- Link between shoulder and elbow of a painting robot. Axis 2 is the datum, along Y; axis 3 is parallel, 1,150 mm above. X points forward.
- Shoulder reducer: output face at y = -160, pilot 200, twelve M16 on a 160 circle from 15°, 10 mm pin at x = 80. Its fixed flange, 310 across, ends at y = -112.
- Elbow reducer: output face at y = -178, pilot 150, twelve M12 on a 116 circle from 15°, 8 mm pin at x = 58.
- A lead clamp on the elbow link sweeps round axis 3, out to radius 195 and y = -128.
- Leads enter on axis 2 from the right, run inside, and leave forward at y = -230, z = 920, through a 44 mm seal.
- An outside conduit is clamped at the back near z = 205 and 975.
- Outside the seal, the leads are clamped on the upper hub's front, at y = -226, z = 1,150, with an M6 screw.
- At zero, 8 mm pins line the arm up with holes in its neighbours: at radius 186 about axis 2, 69° up from forward, and at radius 156 about axis 3, 80° down from forward.
- The reducers are greased through their output faces, 52 mm below axis 2 and 40 mm below axis 3.
- Peak torque: 7.8 kN m at the shoulder, 2.7 at the elbow.
- 60 a year.

Leads inside and two large hubs call for a hollow casting. Ductile iron takes shock loads and is stiff; sand moulds with one core fit the volume. The pattern parts at x = 0. The zero-mark pad above the lower hub begins about 30 mm in front of that plane and stands 29 mm off the left face, so it would lock in the sand if it were fixed to the pattern. Filled back to the plane, it would foul the reducer's fixed flange. It is therefore a loose piece: it stays in the sand when the pattern is drawn, and is then taken out to the right, through the arm's own cavity, before the core is set. Its pin hole is reamed later, so a slight shift of the piece does no harm.

The body is a rounded box with 9 mm walls. Even the full 7.8 kN m on its slim upper part, about 174 x 104 mm, gives roughly 40 MPa, so stiffness governs. Half way up it steps to the right: its left face moves from y = -124 to about -180, because at -124 it would foul the elbow's lead clamp.

The hubs, 330 and 264 mm across, have skirts that hide the reducers' screws; the lower one stops 4 mm short of the fixed flange. Reducer screws go in from the open right side, through walls of 25 and 20 mm. Two 74 mm holes in the left face hold the core and are plugged afterwards.

Both hubs are finished in one set-up to keep the axes parallel. Lugs on the back and a boss in front carry conduit and seal.

The model, in build123d:

```python
"""Lower arm."""

import functools
import math
from bisect import bisect
from itertools import accumulate
from typing import NamedTuple
from build123d import *

ARM_LENGTH = 1150
STOCK, LEAD, DRAFT, PLAY = 3, 0.5, 1.5, 0.05  # machining stock on castings, lead-in chamfer, pattern draft, running play a side
EDGE_BREAK = 0.3  # on the open cut edges of pieces that are too large to tumble; they are dressed by hand before welding and painting
MARK_PIN = 8
ORING_CORD = 3
GLAND_WIDE = 4
GLAND_DEEP = 2.4
PITCH = {3: 0.5, 4: 0.7, 5: 0.8, 6: 1, 8: 1.25, 10: 1.5, 12: 1.75, 16: 2, 20: 2.5}
TAP_DRILL = {3: 2.5, 4: 3.3, 5: 4.2, 6: 5, 8: 6.8, 10: 8.5, 12: 10.2, 16: 14, 20: 17.5}
CLEAR = {3: 3.4, 4: 4.5, 5: 5.5, 6: 6.6, 8: 9, 10: 11, 12: 13.5, 16: 17.5, 20: 22}
ADD = Mode.ADD
CUT = Mode.SUBTRACT


def point(way, level, at=(0, 0)):
    across = list(at)
    across.insert("XYZ".index(way[-1]), level)
    return Vector(*across)


def sign(way):
    return -1 if way[0] == "-" else 1


def facing(way, level, at=(0, 0)):
    return Plane(point(way, level, at), x_dir=point(way, 0, (1, 0)), z_dir=point(way, sign(way)))


def polar(r, angle, at=(0, 0)):
    return at[0] + r * math.cos(math.radians(angle)), at[1] + r * math.sin(math.radians(angle))


def circle_of(d, count, first=0, at=(0, 0)):
    return [polar(d / 2, first + 360 * k / count, at) for k in range(count)]


def corners(du, dv, at=(0, 0)):
    return [(at[0] + u * du, at[1] + v * dv) for u, v in ((-1, -1), (1, -1), (1, 1), (-1, 1))]


def span(u0, v0, u1, v1):
    return [(u0, v0), (u1, v0), (u1, v1), (u0, v1)]


def swung(spots, angle):
    return [polar(math.hypot(u, v), math.degrees(math.atan2(v, u)) + angle) for u, v in spots]


def inset(outline, by):
    """An anticlockwise outline, drawn in all round."""
    out = []
    for a, b, c in zip(outline[-1:] + outline, outline, outline[1:] + outline[:1]):
        m, n = (Vector(p[1] - q[1], q[0] - p[0]).normalized() for p, q in ((a, b), (b, c)))
        shift = (m + n) * (by / (1 + m.dot(n)))
        out.append((b[0] + shift.X, b[1] + shift.Y))
    return out


def figure(plane, spots, r=0):
    """A sketch through spots in the plane's own coordinates; a spot's third number is its corner radius."""
    with BuildSketch(plane) as sketch:
        with BuildLine():
            Polyline([spot[:2] for spot in spots], close=True)
        make_face()
        for spot in spots:
            if radius := spot[2] if len(spot) > 2 else r:
                fillet(sketch.vertices().sort_by_distance((*spot[:2], 0))[0], radius)
    return sketch.sketch


def outline_at(way, level, outline, r=0):
    plane = facing(way, level)
    return figure(plane, [(*tuple(plane.to_local_coords(point(way, level, spot[:2])))[:2], *spot[2:]) for spot in outline], r)


def slab(axis, start, end, outline, r=0, draft=0, mode=ADD):
    """Extrudes an outline from start to end; with draft it narrows toward end."""
    if draft:
        slim = inset([spot[:2] for spot in outline], abs(end - start) * math.tan(math.radians(draft)))
        far = [(*new, *old[2:]) for new, old in zip(slim, outline)]
        return loft([outline_at(axis, start, outline, r), outline_at(axis, end, far, r)], ruled=True, mode=mode)
    return extrude(outline_at(axis, start, outline, r), end - start, dir=point(axis, 1), mode=mode)


def turned(axis, section, at=(0, 0), mode=ADD):
    """Revolves a section of (radius, level) or (radius, level, corner radius) about the axis through at."""
    across, along = point(axis, 0, (1, 0)), point(axis, 1)
    plane = Plane(point(axis, 0, at), x_dir=across, z_dir=across.cross(along))
    return revolve(figure(plane, section), Axis(plane.origin, along), mode=mode)


def disc(axis, start, end, d, at=(0, 0), bore=0, mode=ADD):
    return turned(axis, span(bore / 2, start, d / 2, end), at, mode)


def plug(way, level, at, section):
    """The room that a round cut takes; section is (radius, depth below level)."""
    plane = facing(way, level, at)
    wire = Wire.make_polygon([plane.from_local_coords((r, 0, -depth)) for r, depth in [(0, section[0][1]), *section, (0, section[-1][1])]])
    return Solid.revolve(Face(wire), 360, Axis(plane.origin, plane.z_dir))


class Land(NamedTuple):
    """A round machined face."""
    way: str
    level: float
    d: float
    at: tuple = (0, 0)
    cored: float = 0
    stock: float = STOCK

    def room(self):
        return [plug(self.way, self.level, self.at, [(self.d / 2, -self.stock - 1), (self.d / 2, 0)])]


class Pad(NamedTuple):
    """A flat machined face within an outline."""
    way: str
    level: float
    outline: list
    r: float = 10.5
    stock: float = STOCK

    def room(self):
        return Solid.extrude(outline_at(self.way, self.level, self.outline, self.r).face(), point(self.way, sign(self.way) * (self.stock + 1))).solids()


class Bore(NamedTuple):
    """A seat with a flat floor; fit: to H7 with a lead-in, bored up to 100 mm across and finish-milled above that."""
    way: str
    level: float
    d: float
    depth: float
    at: tuple = (0, 0)
    cored: float = 0
    fit: bool = True
    lead: float = LEAD

    def room(self):
        r = self.d / 2
        return [plug(self.way, self.level, self.at, [(r + self.lead, 0), (r, self.lead), (r, self.depth)] if self.fit else [(r, 0), (r, self.depth)])]


class Gland(NamedTuple):
    """An O-ring's groove in a face; d is its middle."""
    way: str
    level: float
    d: float
    at: tuple = (0, 0)
    depth: float = GLAND_DEEP

    def room(self):
        outer, inner = (plug(self.way, self.level, self.at, [(r, 0), (r, self.depth)]) for r in ((self.d + GLAND_WIDE) / 2, (self.d - GLAND_WIDE) / 2))
        return outer.cut(inner).solids()


class Holes(NamedTuple):
    """kind: drill, sink (a counterbore), ream, or tap (d and depth are the thread's)."""
    way: str
    level: float
    spots: list
    d: float
    depth: float
    kind: str = "drill"
    fine: float = 0  # a fine thread's pitch
    passage: float = 0  # how far the tap drill goes on, if it opens a way

    def drilled(self):
        if self.kind == "tap":
            return self.d - self.fine if self.fine else TAP_DRILL[self.d], self.passage or self.depth + 3 * (self.fine or PITCH[self.d])
        return self.d - 0.2 * (self.kind == "ream"), self.depth

    def room(self):
        core, deep = self.drilled()
        section = [(self.d / 2, 0), (self.d / 2, self.depth)] + [(core / 2, self.depth), (core / 2, deep)] * (deep > self.depth)
        return [plug(self.way, self.level, spot, section) for spot in self.spots]


def tapped(way, level, spots, size, depth):
    return Holes(way, level, spots, size, depth, "tap")


def grease_ports(way, level, spots, passage):
    """For taper plugs M10 x 1; each hub has one, to fill its reducer, which is vented on its motor's side, outside this part."""
    return Holes(way, level, spots, 10, 11, "tap", 1, passage)


def clear(way, level, spots, size, depth):
    return Holes(way, level, spots, CLEAR[size], depth)


def reamed(way, level, spots, d, depth):
    return Holes(way, level, spots, d, depth, "ream")


def dowel_holes(way, level, spots, size):
    """For half of a dowel of (diameter, length)."""
    return reamed(way, level, spots, size[0], size[1] / 2 + 2)


def machine(*cuts):
    add([room for cut in cuts for room in cut.room()], mode=CUT)


def break_edges(faces):
    chamfer(faces.edges(), EDGE_BREAK)


def section(z, y0, y1, half, n):
    """A link's outline across Z: y0 to y1 wide, half each way along X, as full as n (2 an ellipse, 6 nearly square), drafted from x = 0."""
    y, wide, edges = (y0 + y1) / 2, (y1 - y0) / 2, []
    for high in (half, -half):
        lean = math.tan(math.radians(DRAFT)) * half
        turns = [k * math.pi / 400 for k in range(401)]
        rise = [abs(math.sin(t)) ** (2 / n) if 0 < k < 400 else 0 for k, t in enumerate(turns)]
        fine = [Vector(high * r, y + (wide - lean * r) * math.copysign(abs(math.cos(t)) ** (2 / n), math.cos(t)), z) for t, r in zip(turns, rise)]
        run = [0, *accumulate((b - a).length for a, b in zip(fine, fine[1:]))]
        spots = [(bisect(run, s := run[-1] * k / 16) - 1, s) for k in range(1, 16)]
        points = [fine[0], *(fine[i] + (fine[i + 1] - fine[i]) * ((s - run[i]) / (run[i + 1] - run[i])) for i, s in spots), fine[-1]]
        ways = [Vector(way * high, -lean, 0).normalized() * (run[-1] / 16) for way in (1, -1)]
        edges.append(Edge.make_spline(points, ways, parameters=list(range(17)), scale=False))
    return Wire(edges)


def between(rows, count):
    """Rows at even steps of their first number, on curves that pass through the given ones and never overshoot them."""
    rates = [[(v - u) / (b[0] - a[0]) for u, v in zip(a, b)] for a, b in zip(rows, rows[1:])]
    slopes = [rates[0], *([2 * p * q / (p + q) if p * q > 0 else 0 for p, q in zip(a, b)] for a, b in zip(rates, rates[1:])), rates[-1]]
    for i in range(count):
        z = rows[0][0] + (rows[-1][0] - rows[0][0]) * i / (count - 1)
        k = min(bisect([row[0] for row in rows], z) - 1, len(rates) - 1)
        h = rows[k + 1][0] - rows[k][0]
        t = (z - rows[k][0]) / h
        yield [(1 + 2 * t) * (1 - t) ** 2 * a + t * (1 - t) ** 2 * h * p + t * t * (3 - 2 * t) * b + t * t * (t - 1) * h * q for a, b, p, q in zip(rows[k], rows[k + 1], slopes[k], slopes[k + 1])]


def flowing(rows, wall=0):
    """A smooth solid through rows of (z, y0, y1, half, n); with wall, the room inside."""
    return Solid.make_loft([section(z, y0 + wall, y1 - wall, half - wall, n) for z, y0, y1, half, n in between(rows, 28)])


PURGE_TUBE = 8


class Cycloidal(NamedTuple):
    """A cycloidal reducer with its output face on z = 0 and its input toward +Z."""
    name: str
    ratio: float
    output: float
    body: float
    flange: float
    pilot: float
    levels: tuple  # the flange's two faces, and the far end
    bore: float
    case_screws: tuple  # circle, count, size
    output_screws: tuple
    dowel: tuple  # diameter, length
    grease_way: float  # its distance from the axis; it runs through the carrier's plates and both discs
    kg: float

    def case_spots(self, at=(0, 0)):
        return circle_of(*self.case_screws[:2], 180 / self.case_screws[1], at)

    def output_spots(self, at=(0, 0)):
        return circle_of(*self.output_screws[:2], 15, at)

    def output_holes(self):
        return tapped("-Z", 0, self.output_spots(), self.output_screws[2], 24)

    def dowel_spot(self, at=(0, 0)):
        return polar(self.output_screws[0] / 2, 0, at)

    def races(self):
        return 14, self.levels[2] - 20

    def discs(self):
        return 34, (self.levels[2] + 10) / 2 + 0.5

    def ring_level(self):
        return self.levels[1] + 8

    def ring_bore(self):
        return self.pilot - 2 * GLAND_DEEP


SHOULDER_REDUCER = Cycloidal("cycloidal reducer 3136 Nm 141:1 with main bearings", 141, 200, 262, 310, 262, (48, 75, 98), 37, (288, 16, 12), (160, 12, 16), (10, 24), 52, 40)
ELBOW_REDUCER = Cycloidal("cycloidal reducer 1078 Nm 161:1 with main bearings", 161, 150, 200, 244, 200, (36, 58, 76), 28, (224, 12, 10), (116, 12, 12), (8, 20), 40, 17)
BOND_WIRE = 4


class Entry(NamedTuple):
    """A split cable seal. It is closed round its leads and pressed into a bore, where it shuts the wall and grips each of them."""
    d: float
    leads: dict  # diameter, and place in the seal
    vents: tuple = ()  # likewise, of holes that stay open for the purge air

    def holes(self):
        return [Holes("+Z", 2 * ENTRY_RIM, [at], d, ENTRY_LONG + 2 * ENTRY_RIM) for d, at in (*self.leads.values(), *self.vents)]


ENTRY_LONG = 12
ENTRY_RIM = 4
LOOP_LEADS = {"elbow power": (8, (9, 0)), "twist power": (7, (6, 7)), "bend power": (7, (0.5, 0)), "roll power": (7, (6, -7)), "wrist earth": (BOND_WIRE, (0.5, 5.5)), "housing earth": (BOND_WIRE, (0.5, -5.5)),
              "elbow brake": (5, (0.5, -10)), "elbow encoder": (5, (-10, -2.5)), "roll encoder": (5, (-5.5, 0)), "twist encoder": (5, (-10, 2.5)), "bend encoder": (5, (0.5, 10)),
              "purge feed": (PURGE_TUBE, (-5.4, 7.1)), "purge return": (PURGE_TUBE, (-5.4, -7.1))}  # as they lie in their clamps
LOOP_ENTRY = Entry(44, {name: (d, (1.4 * u, 1.4 * v)) for name, (d, (u, v)) in LOOP_LEADS.items()})
CHEEK_FACES = (-85, -22)
SHOULDER_MARK = (186, 69)


class Hub(NamedTuple):
    z: float
    r: float
    rim: float  # level of the skirt that hides the reducer's screws
    output: float  # level of the reducer's output face
    wall: float
    back: float
    mouth: float
    unit: Cycloidal

    def cover_spots(self, at=(0, 0)):
        return circle_of(self.mouth + 24, 8, 22.5, at)

    def port(self):
        """The reducer is filled from its output side, so that fresh grease drives the old through the discs to the motor's side"""
        return grease_ports("-Y", self.output - self.wall, [(0, self.z - self.unit.grease_way)], self.wall + 1)

    def port_gland(self):
        return Gland("+Y", self.output, PORT_RING + ORING_CORD, self.port().spots[0])


LOWER_HUB = Hub(0, 165, -116, CHEEK_FACES[0] - SHOULDER_REDUCER.levels[1], 25, -272, 230, SHOULDER_REDUCER)
ELBOW_SEAT = -120
UPPER_HUB = Hub(ARM_LENGTH, 132, -146, ELBOW_SEAT - ELBOW_REDUCER.levels[1], 20, -250, 176, ELBOW_REDUCER)
HUBS = (LOWER_HUB, UPPER_HUB)
ARM_WALL = 9
PORT_RING = 12
ARM_ROWS = [(40, -266, -123, 150, 6), (150, -266, -123, 122, 6), (280, -262, -124, 101, 6.5), (540, -256, -124, 98, 6.5), (590, -261, -130, 96, 6.5),
            (750, -285, -177, 88, 6.5), (800, -287, -183, 87, 6.5), (900, -279, -183, 87, 6.5), (1010, -249, -178, 93, 6.5), (1120, -244, -156, 116, 6)]
CORE_HOLES = [(290, -124), (872, -184)]
CORE_PLUG = 74
PLUG_SUNK = 18
ARM_LUGS, LUG_PITCH, LUG_BLEND = [(205, -222, 142), (975, -220, 140)], 32, 10  # on the back: height, level, how far out; from one of their holes to the other; round their roots
ARM_PORT, ARM_PORT_LEVEL, ARM_EARTH = (-230, 920), 92, (-48, 0)  # where the harnesses leave the front, and the earth screw in the lower hub
ELBOW_MARK = (156, -80)  # a radius and an angle about axis 3
MARK_FACES = (-94, -150)  # levels of the zero marks at shoulder and elbow
LOOP_PAD, LOOP_PAD_LEVEL = (-226, ARM_LENGTH), 134  # on the upper hub's front, for the clamp of the leads' loop


@functools.cache
def arm_outside():
    with BuildPart() as arm:
        add(flowing(ARM_ROWS))
        for hub in HUBS:
            turned("Y", [(0, hub.back - STOCK), (hub.r - 2, hub.back - STOCK, 12), (hub.r, hub.rim + STOCK), (0, hub.rim + STOCK)], (0, hub.z))
        for z, y, out in ARM_LUGS:
            slab("X", -60, -out - STOCK, corners(30, 22, (y, z)), r=10, draft=3)
            fillet(arm.edges(Select.NEW), LUG_BLEND)
        turned("X", [(0, 60), (34, 60), (33, ARM_PORT_LEVEL + STOCK), (0, ARM_PORT_LEVEL + STOCK)], ARM_PORT)
        slab("X", UPPER_HUB.r - 6, LOOP_PAD_LEVEL + STOCK, corners(12, 14, LOOP_PAD), r=6, draft=3)
        slab("Z", -LOWER_HUB.r, -158, span(0, -166, 16, -122))  # gate pad
        slab("Y", -150, MARK_FACES[0], swung(span(171, -34, 222, 34), SHOULDER_MARK[1]), r=8)  # zero marks; this one is a loose piece of the pattern
        slab("Y", -200, MARK_FACES[1], [(x, ARM_LENGTH + z) for x, z in swung(span(124, -30, 172, 30), ELBOW_MARK[1])], r=8)
        slab("Y", -190, -170, span(-56, 955, 26, 1030), r=10, draft=8)
    return arm.part


@functools.cache
def arm_room():
    """The cored room."""
    with BuildPart() as room:
        add(flowing(ARM_ROWS, ARM_WALL))
        for hub in HUBS:
            disc("Y", hub.output - hub.wall - STOCK, 0, 2 * hub.r + 2, (0, hub.z), mode=CUT)
        for z, y in CORE_HOLES:  # the collars that carry the core plugs
            disc("Y", y - PLUG_SUNK - 4, y + 10, CORE_PLUG + 2 * ARM_WALL, (0, z), mode=CUT)
        for hub in HUBS:
            inner, face = hub.output - hub.wall - STOCK, hub.output + 8 + STOCK
            turned("Y", [(0, hub.back - 30), (hub.mouth / 2, hub.back - 30), (hub.mouth / 2, hub.back + 12), (hub.r - 13, hub.back + 12, 8), (hub.r - 13, inner - 1, 8), (hub.mouth / 2 - 12, inner - 1),
                         (hub.mouth / 2 - 12, inner), (20, inner), (20, face), (hub.r - 9, face), (hub.r - 9, hub.rim + 30), (0, hub.rim + 30)], (0, hub.z))
        for z, y in CORE_HOLES:
            disc("Y", y - 30, y + 30, CORE_PLUG - 8, (0, z))
    return room.part


def hub_cuts(hub):
    at, size = (0, hub.z), hub.unit.output_screws[2]
    return [
        Land("+Y", hub.rim, 2 * hub.r + 2, at, 2 * hub.r - 18),
        Land("+Y", hub.output + 8, 2 * hub.r - 19, at, 40),
        Bore("+Y", hub.output + 8, hub.unit.output, 8, at, 40),
        clear("+Y", hub.output, hub.unit.output_spots(at), size, hub.wall),
        dowel_holes("+Y", hub.output, [hub.unit.dowel_spot(at)], hub.unit.dowel),
        Land("-Y", hub.back, 2 * hub.r, at, hub.mouth),
        Land("-Y", hub.output - hub.wall, hub.mouth - 22, at, 40),
        tapped("-Y", hub.back, hub.cover_spots(at), 6, 16),
        hub.port_gland(),
        hub.port(),
    ]


ARM_CUTS = [cut for hub in HUBS for cut in hub_cuts(hub)] + [Bore("+Y", y + 1, CORE_PLUG, PLUG_SUNK + 1, (0, z), CORE_PLUG - 8) for z, y in CORE_HOLES]
ARM_CUTS += [cut for z, y, out in ARM_LUGS for cut in (Pad("-X", -out, corners(34, 26, (y, z))), tapped("-X", -out, [(y - LUG_PITCH / 2, z), (y + LUG_PITCH / 2, z)], 6, 14))]
ARM_CUTS += [Land("+X", ARM_PORT_LEVEL, 70, ARM_PORT), Bore("+X", ARM_PORT_LEVEL, LOOP_ENTRY.d, 26, ARM_PORT, fit=False), tapped("-Y", LOWER_HUB.output - LOWER_HUB.wall, [ARM_EARTH], 6, 12)]
ARM_CUTS += [Pad("+X", LOOP_PAD_LEVEL, corners(16, 18, LOOP_PAD)), tapped("+X", LOOP_PAD_LEVEL, [LOOP_PAD], 6, 10)]
ARM_CUTS += [reamed("+Y", MARK_FACES[0], [polar(*SHOULDER_MARK)], MARK_PIN, 14), reamed("+Y", MARK_FACES[1], [polar(*ELBOW_MARK, (0, ARM_LENGTH))], MARK_PIN, 14)]

with BuildPart() as arm:
    add(arm_outside())
    add(arm_room(), mode=CUT)
    machine(*ARM_CUTS)
    for hub in HUBS:
        break_edges(arm.faces().filter_by(Axis.Y).filter_by_position(Axis.Y, hub.rim - PLAY, hub.rim + PLAY))
    for z, y, out in ARM_LUGS:
        chamfer(arm.faces().filter_by(Axis.X).sort_by_distance((-out, y, z))[0].outer_wire().edges(), EDGE_BREAK)

result = arm.part
```
